Design the shaft of a drone motor that drives its propeller directly. Heights are in mm above the motor's mounting face.

- It turns in two bearings of 5 bore, with inner rings 6.9 outside. They span 0.8 to 13.2, and the shaft must slide through both by hand.
- It rests on the upper inner ring only.
- Below, an M3 screw with a washer squeezes a 1.2 thick O-ring against the lower inner ring, by about 30 %.
- The rotor's cap has a 5.5 bore from 14.4 to 18.7 and is pressed on for good. The propeller nut's pull must not shift it.
- The propeller's hub, 5.1 bore, lies from 19 to 26.5. An M5 locknut 7.1 high stands on it.
- Thrust is 24 N upward at up to 28,900 rpm. Outdoor use.
- 20,000 a year.

A 5 mm shaft with an 8 mm collar would waste most of the bar if turned. At 20,000 a year it is cold-headed from 304 wire instead, and the M5 thread is rolled. The ends are drilled in a jig, and the journal, its shoulder and the cap's seat are ground in one holding, so they run true to each other.

The journal is 4.98 mm, a hand slide in the bearings. Its shoulder begins at 6.6 mm across, so it touches only the 6.9 mm inner ring. It widens to the 8 mm collar, on which the cap is pressed down, so the nut clamps cap and propeller against solid metal. The cap's seat is 5.53 mm, 0.03 mm over its bore.

The lower end stops 0.85 mm below the bearing, which sets the O-ring's squeeze. The thread runs from 25.5 to 34 mm, past both ends of the nut.

The model, in build123d:

```python
"""Motor shaft."""

from build123d import *

M3_DRILL = 2.5
BEARING_ID = 5
BEARING_W = 5
BEARING_Z = (0.8, 8.2)
TUBE_TOP = BEARING_Z[1] + BEARING_W
LEAD_IN, GLUE = 0.3, 0.02
CAP_UNDER = 14.4
CAP_TOP = 19
CAP_BORE = 5.5
JOURNAL_D = BEARING_ID - GLUE                            # slides through both inner rings: the upper is set with removable retaining compound, the lower floats for the preload
ABUTMENT_D, COLLAR_D = 6.6, 8                            # the first bears on the inner ring only; the collar takes the propeller nut's pull
SEAT_D, PROP_THREAD, PROP_PITCH = CAP_BORE + 0.03, 5, 0.8
THREAD_BLANK = PROP_THREAD - 0.65 * PROP_PITCH           # the thread is rolled, and ends one pitch short of the shank
O_RING_ROOM = 0.85
SHAFT_Z, SEAT_TOP, THREAD_Z = (BEARING_Z[0] - O_RING_ROOM, 34), CAP_TOP, 25.5   # M5 propeller thread
SHAFT_HOLE, SHAFT_TAP, TIP_HOLE = 8, 6, (2, 5)           # depths; the tip's hole is (diameter, depth)
BOTTOM = (Align.CENTER, Align.CENTER, Align.MIN)


def outline(corners, radius=0):
    """A closed outline through corners (x, y) or (x, y, radius)."""
    points, radii = [c[:2] for c in corners], [c[2] if len(c) > 2 else radius for c in corners]
    if sum(a[0] * b[1] - a[1] * b[0] for a, b in zip(points, points[1:] + points[:1])) < 0:
        points, radii = points[::-1], radii[::-1]
    face = Face(Wire.make_polygon(points))
    for point, r in zip(points, radii):
        if r:
            face = face.fillet_2d(r, [face.vertices().sort_by_distance(Vector(point))[0]])
    return face


def turned(profile):
    """The section (radius, z) of a round piece."""
    return Plane.XZ * outline(profile)


def shaft_profile():
    journal, abutment, collar, seat, prop, blank = [d / 2 for d in (JOURNAL_D, ABUTMENT_D, COLLAR_D, SEAT_D, PROP_THREAD, THREAD_BLANK)]
    neck = THREAD_Z - PROP_PITCH
    return [(journal - LEAD_IN, SHAFT_Z[0]), (journal, SHAFT_Z[0] + LEAD_IN), (journal, TUBE_TOP), (abutment, TUBE_TOP), (collar, TUBE_TOP + collar - abutment),
            (collar, CAP_UNDER), (seat, CAP_UNDER), (seat, SEAT_TOP - 2 * LEAD_IN), (prop, SEAT_TOP), (prop, neck - 2 * LEAD_IN), (blank, neck), (blank, THREAD_Z),
            (prop, THREAD_Z), (prop, SHAFT_Z[1] - 0.5), (prop - 0.5, SHAFT_Z[1])]


with BuildPart() as shaft:
    revolve(turned([(0, SHAFT_Z[0]), *shaft_profile(), (0, SHAFT_Z[1])]), Axis.Z)
    with Locations((0, 0, SHAFT_Z[0])):
        Cylinder(M3_DRILL / 2, SHAFT_HOLE, align=BOTTOM, mode=Mode.SUBTRACT)
        Cylinder(1.5, SHAFT_TAP, align=BOTTOM, mode=Mode.SUBTRACT)
    with Locations((0, 0, SHAFT_Z[1])):
        Hole(TIP_HOLE[0] / 2, TIP_HOLE[1])

result = shaft.part
```
